Each of a wafer saw's three feed axes needs a block that stands in an iron channel, 92 mm wide at its narrowest, and holds motor and ball screw in line, 32 mm above the channel's floor; we build 600 a year. Measured from the motor's face, the motor (60 mm square, pilot 36 mm across, four M4 screws on a 50 mm square) sits at 0, a 25 mm coupling that is tightened from above lies from 9 to 35 mm, and a bearing cartridge has its 36 mm spigot from 44 to 58 mm and its flange against a face at 58 mm, with four M4 screws on a 46 mm circle. The screw pushes and pulls with up to 2,200 N, the axis's slide passes 64 mm above the floor, and the place is dry, at 20 to 25 °C.

Motor and screw must share one axis, so a single 36.02 mm bore runs right through and takes both the pilot and the spigot. It is cut in one pass with the block on its finished foot, which also sets the 32 mm height. The block is milled from C45 bar, since its section is the same over all 58 mm, and blackened against rust.

A window of 34 × 28 mm in the top gives access to the coupling. It ends at 43 mm, 1 mm short of the spigot, which therefore keeps a full round seat. The top stands at 62 mm, 2 mm under the slide.

Thrust tips the block with 2,200 N × 32 mm = 70 N m. Four M5 screws hold it through ears 12 mm thick. In the worse direction the far pair is 42 mm from the tipping edge, so each of its screws takes at most 70,400 / 42 / 2 = 840 N.

CAD program (build123d, mm):

```python
"""Drive housing. One bore holds the motor's pilot and the bearing cartridge in line; the coupling is reached through the window."""

from dataclasses import dataclass
from math import cos, radians, sin
from build123d import *

X, Y, Z = Vector(1, 0, 0), Vector(0, 1, 0), Vector(0, 0, 1)
ADD, CUT = Mode.ADD, Mode.SUBTRACT
SIDES = (-1, 1)
guide_h = 30
screw_w, channel_w = -5, -37  # the ball screw's axis and the floor under it, from the rail seat
housing_l, housing_half, ear_half, ear_h, ear_v = 58, 30, 44, 12, 37.5
cartridge_u = (44, 64)
cartridge_circle = 46
cap_t = 5
motor_holes = 50
housing_bore = 36.02
coupling_window = (9, 43)
lead_in = 0.5


def both(reach):
    return -reach, reach


def middle(pair):
    return (pair[0] + pair[1]) / 2


def size(pair):
    return pair[1] - pair[0]


def ring(circle, count, z=0, start=0):
    """Points on a bolt circle about the z axis."""
    turns = [radians(start + 360 * k / count) for k in range(count)]
    return [(circle / 2 * cos(a), circle / 2 * sin(a), z) for a in turns]


class C(float):
    """A chamfer of 45 degrees, where a sketch's corner would name its radius."""


def outline(points):
    """A sketch through corners (u, v); (u, v, radius) is rounded, and (u, v, C(size)) chamfered."""
    with BuildSketch() as sketch:
        Polygon(*[p[:2] for p in points], align=None)
        for bevelled, amount in sorted({(isinstance(p[2], C), p[2]) for p in points if len(p) > 2}):
            corners = [Vector(*p[:2]) for p in points if p[2:] == (amount,) and isinstance(p[2], C) == bevelled]
            (chamfer if bevelled else fillet)([v for v in sketch.vertices() if Vector(v) in corners], amount)
    return sketch.sketch


def pad(u, v, radius=0):
    """A rectangular sketch over two ranges."""
    with BuildSketch() as sketch:
        with Locations((middle(u), middle(v))):
            RectangleRounded(size(u), size(v), radius) if radius else Rectangle(size(u), size(v))
    return sketch.sketch


def prism(sketch, axis, reach, mode=ADD):
    """Extrudes a sketch over a range of X (sketched in y, z), Y (in x, z) or Z (in x, y)."""
    plane = Plane.YZ if axis == X else Plane.XZ if axis == Y else Plane.XY
    add([Solid.extrude(face, axis * size(reach)) for face in sketch.moved(Pos(axis * reach[0]) * plane.location).faces()], mode=mode)


def rod(starts, way, d, length, mode=ADD):
    """A cylinder from one point, or from each of a list."""
    with Locations(*[Plane(p, z_dir=way).location for p in (starts if isinstance(starts, list) else [starts])]):
        Cylinder(d / 2, length, align=(Align.CENTER, Align.CENTER, Align.MIN), mode=mode)


def bore(starts, way, d, depth):
    rod(starts, way, d, depth, CUT)


def seat_bore(start, way, d, depth):
    """A bore that something fits, with its lead-in."""
    bore(start, way, d, depth)
    with Locations(Plane(start, z_dir=way).location):
        Cone(d / 2 + lead_in, d / 2, lead_in, align=(Align.CENTER, Align.CENTER, Align.MIN), mode=CUT)


PITCH = {3: 0.5, 4: 0.7, 5: 0.8, 6: 1, 8: 1.25, 10: 1.5, 12: 1.75, 16: 2}
CLEARANCE = {3: 3.4, 4: 4.5, 5: 5.5, 6: 6.6, 8: 9, 10: 11}
COUNTERBORE = {3: 6.5, 4: 8, 5: 10, 6: 11, 8: 15}


def tapped(mouths, way, d, depth, pitch=None):
    """A thread that deep, in a core hole two pitches deeper."""
    pitch = pitch or PITCH[d]
    bore(mouths, way, d, depth)
    bore(mouths, way, d - pitch, depth + 2 * pitch)


@dataclass
class Holes:
    """A pattern of screws: the seats of their heads, the way they point, and the thickness that they clamp."""

    d: int
    length: float
    grip: float
    way: Vector
    seats: list

    def at(self, frame):
        plane = Plane(frame)
        way = plane.from_local_coords(self.way) - plane.origin
        return Holes(self.d, self.length, self.grip, way, [plane.from_local_coords(Vector(p)) for p in self.seats])

    def only(self, *picks):
        return Holes(self.d, self.length, self.grip, self.way, [self.seats[k] for k in picks])

    def clear(self, sunk=0):
        """Clearance holes, with a counterbore that deep."""
        bore(list(self.seats), self.way, CLEARANCE[self.d], self.grip)
        if sunk:
            bore(list(self.seats), -self.way, COUNTERBORE[self.d], sunk)

    @property
    def mouths(self):
        return [Vector(p) + self.way * self.grip for p in self.seats]

    @property
    def thread_depth(self):
        """Two pitches past the screw's tip."""
        return self.length - self.grip + 2 * PITCH[self.d]

    def tap(self):
        tapped(self.mouths, self.way, self.d, self.thread_depth)

    def threads(self):
        """The same, as a bought unit lists them."""
        return [thread(False, self.d, PITCH[self.d], mouth, mouth + self.way * self.thread_depth) for mouth in self.mouths]


def thread(male, d, pitch, start, end):
    return {"male": male, "d": d, "pitch": pitch, "from": list(Vector(start)), "to": list(Vector(end))}


housing_holes = Holes(5, 20, ear_h, -Z, [(u, side * ear_v, channel_w + ear_h) for u in (16, 52) for side in SIDES])
motor_holes_4 = Holes(4, 16, 6, X, [(-6, i * motor_holes / 2, screw_w + j * motor_holes / 2) for i in SIDES for j in SIDES])
cap_holes = Holes(4, 20, cartridge_u[1] + cap_t - housing_l, -X, [(cartridge_u[1] + cap_t, v, screw_w + w) for v, w, _ in ring(cartridge_circle, 4, start=45)])


def pedestal(wide, high, root=0):
    """The section of a bearing block with an ear on each side."""
    side = [(ear_half, channel_w), (ear_half, channel_w + ear_h), (wide, channel_w + ear_h, *([root] if root else [])), (wide, high)]
    return outline(side + [(-v, *rest) for v, *rest in side[::-1]])


with BuildPart() as part:
    prism(pedestal(housing_half, screw_w + housing_half), X, (0, housing_l))
    for u, way in ((0, X), (housing_l, -X)):
        seat_bore((u, 0, screw_w), way, housing_bore, housing_l)
    prism(pad(coupling_window, both(14), 5.5), Z, (screw_w, guide_h), CUT)
    housing_holes.clear()
    motor_holes_4.tap()
    cap_holes.tap()

result = part.part
```
